This part ties the sensor bracket, lidar, gas detector and instrument cover to the robot's deck. Coordinates are x across and y rearward from the chassis middle, heights from the deck.

- Deck: M5 screws at (±152, -89) and (±152, 33), and one from below at (0, -131).
- Bracket: two welded 3 mm legs, outer faces at x = ±124, feet from y = -52 to 60, leaning 15° forward. Someone may push its head sideways with 100 N, 230 mm above the feet.
- Lidar: 103 mm across, underside 54.5 mm up at y = -237, 1/4-20 screw, 4 mm pins at x = ±44.5. It may be leaned on with 100 N.
- Cover: M3 screws 23 mm up, inside walls at x = ±113 (y = 178) and y = 204 (x = 0), leaning 3° inward.
- Detector: M3 studs at (±60, 135).
- Cable grommets, 24 mm across, at (-36, -119), (-80, -119) and, for the detector, (0, 72).
- Screwdriver access round (0, -56), radius 32.

Outdoors; 100 a year.

One folded blank replaces a plate with six welded-on pieces. It is 3 mm S235, laser cut with seven bends, and powder coated after the bracket is welded on.

The main plate is 328 mm wide, to reach the outer screws. At the front it rises at 60° to a round-nosed perch for the lidar, 114 mm wide. 100 N on the lidar's front edge acts about 142 mm from the foot of the rise, and 14.2 N m on 171 mm³ is 83 MPa. Slots beside the bend keep it from tearing.

Outside each leg a gusset folds up, leaning 15° with it and 100 mm high, for a weld along the leg's rear edge. It stiffens the leg against the sideways push. A 200 mm wide tongue runs back to the detector, and three tabs lean 3° to meet the cover's walls.

A 68 mm hole admits the screwdriver. Three windows take out about 0.45 kg, and the rear one clears the detector's grommet by 1 mm. The front screw comes from below, into a blind nut that keeps rain out.

The part in CadQuery (millimetres):

```python
"""Base plate. Heights are from the floor: the deck's top lies at 395.5. The red case is the instrument cover."""

import math
import cadquery as cq

THICK, THICK_BEND = 3, 3  # steel sheet of the brackets
SKIN = 3  # wall of the formed covers
CLINCH = {3: (4.2, 6.3, 1.5), 4: (5.4, 7.9, 2), 5: (6.4, 8.7, 2), 6: (8.7, 11, 4)}  # shank, body, height
SHELL_TOP = 277
BOLT_X, FLANGE_HOLE = 152, 6  # the two rows of screws along the body
GROMMET_ROOM = 28
DECK = (416, 536, 116, (33, 33), 23, 17, 1.5, 4)
CASE = (234, 306, 44, (42, 18), 9, 9, 3, 4)
CASE_Y = 55
RIM_GAP = 0.5  # under the red case's trimmed rim
TAPE_SQUEEZED = 2.5
DECK_Z = SHELL_TOP + TAPE_SQUEEZED
DECK_TOP = DECK_Z + DECK[2]
CASE_BOLT_Y, CASE_BOLT_Z = 178, 20
LIDAR_WAY = (-36, -119)
HEAD_CABLE_WAY = (-80, -119)
BASE_TOP = DECK_TOP + THICK
CASE_Z = BASE_TOP + RIM_GAP
BASE_X, BASE_FRONT, BASE_CORNER = 164, -143, 18
BASE_BOLTS = [(s * BOLT_X, y) for y in (-89, 33) for s in (1, -1)]
FRONT_BOLT = (0, -131)  # the bracket's top overhangs it, so its screw comes from below
BRACKET_X = 124
BRACKET_TOP = 529
BRACKET_Y = (-189, 27)
LEAN = 15
GUSSET_H, GUSSET_TOE = 104, 16
TONGUE_X, TONGUE_END, TAB_W, TAB_H = 100, 195, 24, 28  # under the red case
BASE_WINDOWS = [((0, 45), 150, 80), *[((s * 72, -46), 52, 72) for s in (1, -1)]]
LIDAR_Y = -237
LIDAR_Z = 450
LIDAR_PINS = 88.9
PERCH_W, RISER = 114, 60
DETECTOR_Y, DETECTOR_BOLT = 135, 60
PAN_Y = -56
HEAD_WAY = 68
DETECTOR_CASE = (2 * DETECTOR_BOLT - 14, 70, 30)
EAR = 7
X, Y, Z = cq.Vector(1, 0, 0), cq.Vector(0, 1, 0), cq.Vector(0, 0, 1)


def tan(degrees):
    return math.tan(math.radians(degrees))


def folded(line, thickness, radius):
    """The section of a bent sheet: one face follows line, the metal lies to its left."""
    corners = [cq.Vector(*p) for p in line]
    ways = [(b - a).normalized() for a, b in zip(corners, corners[1:])]
    lefts = [Z.cross(w) for w in ways]
    pairs = zip([lefts[0], *lefts], [*lefts, lefts[-1]])
    other = [p + (a + b) * (thickness / (1 + a.dot(b))) for p, (a, b) in zip(corners, pairs)]
    section = cq.Sketch().polygon([p.toTuple() for p in [*corners, *other[::-1], corners[0]]])
    for k in range(1, len(corners) - 1):
        inner, outer = (other[k], corners[k]) if ways[k - 1].cross(ways[k]).z > 0 else (corners[k], other[k])
        section = section.reset().vertices(cq.selectors.NearestToPointSelector(inner.toTuple())).fillet(radius)
        section = section.reset().vertices(cq.selectors.NearestToPointSelector(outer.toTuple())).fillet(radius + thickness)
    return section.reset()


def panel(at, width, length, radius):
    """A piece of the plate with rounded corners."""
    return (
        cq.Workplane("XY", origin=(*at, DECK_TOP))
        .rect(width, length)
        .extrude(THICK)
        .edges("|Z")
        .fillet(radius)
    )


# Where the screws of the flanged detector stand.
DETECTOR_BOLTS = [(s * (DETECTOR_CASE[0] / 2 + EAR), DETECTOR_Y) for s in (1, -1)]


def wall_place(cover, bottom, middle, way, along, z):
    """A place on the drafted outside wall of a formed cover, which faces way; along runs across that wall."""
    half = (cover[0] if abs(way.x) else cover[1]) / 2 - (z - bottom) * tan(cover[6])
    side = Y if abs(way.x) else X
    point = Y * middle + way * half + side * along + Z * z
    return cq.Plane(origin=point, xDir=side, normal=way + Z * tan(cover[6]))


CASE_PLACES = [wall_place(CASE, CASE_Z, 0, X * s, CASE_BOLT_Y, BASE_TOP + CASE_BOLT_Z) for s in (1, -1)] + [wall_place(CASE, CASE_Z, CASE_Y, Y, 0, BASE_TOP + CASE_BOLT_Z)]


def leg_y(y, z):
    """Where an edge of the leaning legs lies at height z, from its y at the top."""
    return y + (BRACKET_TOP - 2 * THICK - z) * tan(LEAN)


heel, perch = leg_y(BRACKET_Y[1], DECK_TOP), LIDAR_Z - THICK
start = BASE_FRONT - 4  # foot of the lidar's riser
knee = start - (perch - DECK_TOP) / tan(RISER)
tongue = heel - 2 * THICK - THICK_BEND

base = (
    cq.Workplane("XY", origin=(0, (BASE_FRONT + tongue) / 2, DECK_TOP))
    .rect(2 * BASE_X, tongue - BASE_FRONT)
    .extrude(THICK)
    .edges("|Z and <Y")
    .fillet(BASE_CORNER)
    .union(panel((0, TONGUE_END / 2), 2 * TONGUE_X, TONGUE_END, 4))
)
for at, width, length in BASE_WINDOWS:
    base = base.cut(panel(at, width, length, 10))
reliefs = (  # bend reliefs
    cq.Workplane("XY", origin=(0, 0, DECK_TOP))
    .pushPoints([(s * (PERCH_W + THICK) / 2, BASE_FRONT) for s in (1, -1)])
    .slot2D(10, THICK, 90)
    .extrude(THICK)
)
base = base.cut(reliefs)

# the lidar's perch
line = [(LIDAR_Y - PERCH_W / 2, perch), (knee, perch), (start, DECK_TOP), (BASE_FRONT + 10, DECK_TOP)]
perch_outline = (
    cq.Workplane("XY", origin=(0, LIDAR_Y / 2, DECK_TOP))
    .slot2D(PERCH_W - LIDAR_Y, PERCH_W, 90)
    .extrude(LIDAR_Z - DECK_TOP)
)
base = base.union(
    cq.Workplane("YZ")
    .placeSketch(folded(line, THICK, THICK_BEND))
    .extrude(PERCH_W / 2, both=True)
    .intersect(perch_outline)
)

# gusset
line = [(tongue, DECK_TOP), (heel, DECK_TOP), (heel - (GUSSET_H + 2) * tan(LEAN), DECK_TOP + GUSSET_H + 2)]
face = cq.Plane(origin=(0, heel, DECK_TOP), xDir=(1, 0, 0), normal=(0, -1, -tan(LEAN)))
corner = [(BRACKET_X, GUSSET_H), (BRACKET_X + 4, GUSSET_H), (BASE_X, GUSSET_TOE + THICK), (BASE_X, 2 * GUSSET_H), (BRACKET_X, 2 * GUSSET_H)]
gusset = (
    cq.Workplane("YZ", origin=(BRACKET_X, 0, 0))
    .placeSketch(folded(line, THICK, THICK_BEND))
    .extrude(BASE_X - BRACKET_X)
    .cut(cq.Workplane(face).polyline(corner).close().extrude(2 * THICK, both=True))
)
base = base.union(gusset).union(gusset.mirror("YZ"))

tabs = [(X * s, Y * CASE_BOLT_Y, TONGUE_X, CASE[0] / 2) for s in (1, -1)] + [(Y, Y * 0, TONGUE_END, CASE_Y + CASE[1] / 2)]
for way, at, root, wall in tabs:  # for the red case
    foot = wall - SKIN + (THICK + RIM_GAP) * tan(CASE[6]) - 0.15
    line = [(root, DECK_TOP), (foot, DECK_TOP), (foot - (TAB_H + THICK) * tan(CASE[6]), BASE_TOP + TAB_H)]
    base = base.union(
        cq.Workplane(cq.Plane(origin=at, xDir=way, normal=way.cross(Z)))
        .placeSketch(folded(line, THICK, THICK_BEND))
        .extrude(TAB_W / 2, both=True)
    )
for place in CASE_PLACES:
    base = base.cut(cq.Workplane(place).workplane(offset=1 - SKIN).circle(3 / 2).extrude(-(THICK + 2)))

base = (
    base.copyWorkplane(cq.Workplane("XY", origin=(0, 0, BASE_TOP)))
    .pushPoints(BASE_BOLTS)
    .hole(FLANGE_HOLE, THICK)
    .pushPoints([(0, PAN_Y)])
    .hole(HEAD_WAY, THICK)  # lets a screwdriver up to the screws under the bracket's head
    .pushPoints([FRONT_BOLT])
    .hole(CLINCH[5][0], THICK)
    .pushPoints([LIDAR_WAY, HEAD_CABLE_WAY])
    .hole(GROMMET_ROOM, THICK)
    .pushPoints(DETECTOR_BOLTS)
    .hole(3, THICK)
)
base = (
    base.copyWorkplane(cq.Workplane("XY", origin=(0, LIDAR_Y, LIDAR_Z)))
    .pushPoints([(0, 0)])
    .hole(6.8, THICK)
    .pushPoints([(s * LIDAR_PINS / 2, 0) for s in (1, -1)])
    .hole(4.2, THICK)
)

result = base
```
